- Closes the gearbox of a floor robot's side brush, carries its motor and hangs the whole drive in the chassis.
- Datum: the output spindle's axis, with z = 0 on the gear case's rim, z up.
- Gear axes: motor (22.9, 7.3), first gear (30.4, −5.7), second gear (13.6, −13.6).
- Case rim: reaches 14.5, 15, 18 and 18 mm round motor, first gear, second gear and spindle. Its screw holes: (−1, 19.6), (34, −24), (−6.5, −20.8), for 2.2 mm screws.
- Chassis bosses at z = 0: (−18, 17), (49, 1), (38, 22), for 2.9 mm screws.
- Both gears turn on 2 mm steel pins that end at z = 1.8 and push sideways with about 10 N.
- Motor above: 8 mm boss, two M3 holes 17 mm apart, shaft 10.5 mm long with a pinion at its end. The pinion must cover z = −8.1 to −5.
- The spindle gear's top lies at z = −5 and has a 2.2 mm hole in its middle; a blow on the brush pushes it up with 37 N.
- 60,000 a year.

One flat plate does all three jobs. It is moulded in glass-filled PA6, which keeps the gear centres stiff and takes the motor's warmth.

The thickness follows from the motor. On a 2 mm plate the 10.5 mm shaft ends at z = −8.5, so the pinion covers the first gear's whole width. The outline follows the case's rim, with 7 mm wide ears to the six screws; three screws close the case and three hang the drive.

The pins need 1.8 mm of depth, almost the whole plate. Small bosses on top make room for blind seats of 2.05 mm, which stay closed to dirt. At 10 N the seat sees 10 / (2 × 1.8) = 2.8 MPa.

A 4 mm stud reaches down to 0.2 mm above the spindle gear. Round the gear's hole it takes the 37 N blow at about 5 MPa, so the bearings' press fit needn't. All holes run along the mould's opening.

The part in FreeCAD (millimetres):

```python
"""Brush cover. Here z = 0 is the gear case's floor, 11 mm below the rim that is the brief's datum."""

import math
import FreeCAD as App
import Part
from FreeCAD import Vector

SIDES = (1, -1)  # left, right
THIN = 1.8  # gear cases and inner walls
PLATE = 2  # covers and lids
LEAST_DRAFT = 0.6  # degrees
RUN = 0.2  # play of a moulded running fit
CLEAR = 3.2
SMALL_CLEAR = 2.5
STAGES = (0.5, 12, 48), (0.6, 12, 50), (0.8, 12, 36)  # module, pinion, wheel
SPANS = [module * (small + large) / 2 for module, small, large in STAGES]
GEAR_ROOMS = 12.7, 13.2, 16.2, 16.2  # free radius round motor, clusters and spindle
CASE_DEPTH = 11
CASE_TOP = CASE_DEPTH + PLATE
PIN_D, PIN_L, PIN_FOOT = 2, 14, -1.2  # the clusters' pins stand in blind holes
SPINDLE_TOP = 6
MOTOR_BOSS = 8
MOTOR_SCREWS = 17
MOTOR_TAP = 3
BRUSH_FOLD = -45, 25, 120  # the gear train's headings from the spindle
BRUSH_LUGS, BRUSH_EARS = ((-1, 19.6), (34, -24), (-6.5, -20.8)), ((-18, 17), (49, 1), (38, 22))  # from the spindle


def polar(r, angle, about=(0, 0)):
    return about[0] + r * math.cos(math.radians(angle)), about[1] + r * math.sin(math.radians(angle))


def heading_of(start, end):
    return math.degrees(math.atan2(end[1] - start[1], end[0] - start[0]))


def hull(*circles):
    """The outline of a band drawn tight round circles (x, y, radius)."""
    touching = [max(circles, key=lambda c: polar(c[0], k + 0.5)[0] + polar(c[1], k + 0.5)[1] + c[2]) for k in range(360)]
    order = [c for c, before in zip(touching, touching[-1:] + touching) if c != before]
    leaves = [math.degrees(math.atan2(b[1] - a[1], b[0] - a[0]) - math.acos((a[2] - b[2]) / math.dist(a[:2], b[:2]))) for a, b in zip(order, order[1:] + order[:1])]
    edges = []
    for k, (circle, after) in enumerate(zip(order, order[1:] + order[:1])):
        sweep = (leaves[k] - leaves[k - 1]) % 360
        start, middle, end = [Vector(*polar(circle[2], leaves[k - 1] + part * sweep, circle), 0) for part in (0, 0.5, 1)]
        edges.append(Part.Arc(start, middle, end).toShape())
        edges.append(Part.LineSegment(end, Vector(*polar(after[2], leaves[k], after), 0)).toShape())
    return Part.Face(Part.Wire(edges))


def slot(start, end, d):
    return hull((*start, d / 2), (*end, d / 2))


def holes(points, d, z0, z1):
    return [Part.makeCylinder(d / 2, z1 - z0, Vector(*at, z0)) for at in points]


def bosses(points, d, z0, z1, draft=LEAST_DRAFT):
    """Round bosses from z0 to z1, narrowing by their draft."""
    height = abs(z1 - z0)
    tip = d / 2 - height * math.tan(math.radians(draft))
    return [Part.makeCone(d / 2, tip, height, Vector(*at, z0), Vector(0, 0, z1 - z0)) for at in points]


BRUSH_TRAIN = [(0, 0)]
for span, heading in zip(SPANS[::-1], BRUSH_FOLD):
    BRUSH_TRAIN = [polar(span, heading, BRUSH_TRAIN[0])] + BRUSH_TRAIN


def motor_screws(train):
    """Square to the line from the motor to the second cluster."""
    return [polar(MOTOR_SCREWS / 2, heading_of(train[0], train[2]) + 90 * side, train[0]) for side in SIDES]


def gear_room(train, wall=0):
    return hull(*[(*at, r + wall) for at, r in zip(train, GEAR_ROOMS)])


def case_plate(train, lugs, d, z0, z1):
    outlines = [gear_room(train, THIN)]
    for lug in lugs:
        outlines.append(slot(lug, min(train, key=lambda at: math.dist(at, lug)), d))
    solids = [outline.extrude(Vector(0, 0, z1 - z0)) for outline in outlines]
    return solids[0].multiFuse(solids[1:]).removeSplitter().translated(Vector(0, 0, z0))


def motor_seat(train, z0, z1):
    return holes([train[0]], MOTOR_BOSS + 0.1, z0, z1) + holes(motor_screws(train), MOTOR_TAP + 0.2, z0, z1)


def make_brush_cover():
    cover = case_plate(BRUSH_TRAIN, BRUSH_LUGS + BRUSH_EARS, 7, CASE_DEPTH, CASE_TOP)

    # blind seats of the clusters' pins, and a stud that takes the spindle's thrust
    pin_bosses = bosses(BRUSH_TRAIN[1:3], PIN_D + 3, CASE_TOP - 0.5, CASE_TOP + 0.9)
    stud = bosses([BRUSH_TRAIN[3]], 4, CASE_DEPTH + 0.5, SPINDLE_TOP + RUN)
    cover = cover.multiFuse(pin_bosses + stud).removeSplitter()

    cuts = motor_seat(BRUSH_TRAIN, CASE_DEPTH, CASE_TOP)
    cuts += holes(BRUSH_TRAIN[1:3], PIN_D + 0.05, CASE_DEPTH, PIN_FOOT + PIN_L + 0.1)
    cuts += holes(BRUSH_LUGS, SMALL_CLEAR, CASE_DEPTH, CASE_TOP)
    cuts += holes(BRUSH_EARS, CLEAR, CASE_DEPTH, CASE_TOP)
    return cover.cut(Part.makeCompound(cuts)).removeSplitter()


result = make_brush_cover()
Part.show(result)
```
